The pinion of a welding turntable turns inside a closed guard, and its teeth need fresh grease without the guard being opened. A pipe leads it in from a nipple outside.

- All on one radial line from the table's axis: the pinion's axis is at 408 mm, its tooth tips reach 465 mm, and the guard's 3 mm steel wall has its outer face at 590 mm.
- The wall has a 16.2 mm hole for the pipe, level with the teeth. The wall is its only support.
- The nipple has an M10 x 1 thread, 5.5 mm long.
- Parts of the table turn 33 mm above the pipe's centre line. The guard's floor lies 14 mm below it.
- A hand gun feeds grease at up to 60 bar.
- Spatter falls outside; inside there is grease and dust.
- 60 a year are needed.

Thick-walled steel tube does all of this as bought: it is sawn to length, welded into the guard's wall and then tapped. S235 welds to the wall.

The tube is 15.875 mm outside with a 3.5 mm wall, so its bore is 8.9 mm. That is close to the core of an M10 x 1 thread, which can be tapped straight into the bore, 10 mm deep. Outside the thread 2.9 mm of wall remain.

With 122 mm of length, the outer end stands 2 mm proud of the guard, enough for a weld round it. The inner end stops at radius 470 mm, 5 mm from the tooth tips: the grease reaches the teeth, and they don't touch the pipe.

Pressure is no issue. At 60 bar the thinnest wall, round the thread, sees 6 x 10 / (2 x 2.9) = 10 MPa.

CAD program (CadQuery, mm):

```python
"""Grease pipe: z = 0 is its outer end, 592 from the table's axis, and +z points away from that axis."""

import cadquery as cq

PIPE_D = 15.875
PIPE_WALL = 3.5
PIPE_L = 122
PIPE_THREAD = 10

result = (
    cq.Workplane("XY")
    .circle(PIPE_D / 2)
    .circle(PIPE_D / 2 - PIPE_WALL)
    .extrude(-PIPE_L)
    .faces(">Z")
    .workplane(origin=(0, 0, 0))
    .circle(10 / 2)
    .cutBlind(-PIPE_THREAD)  # M10 x 1
)
```
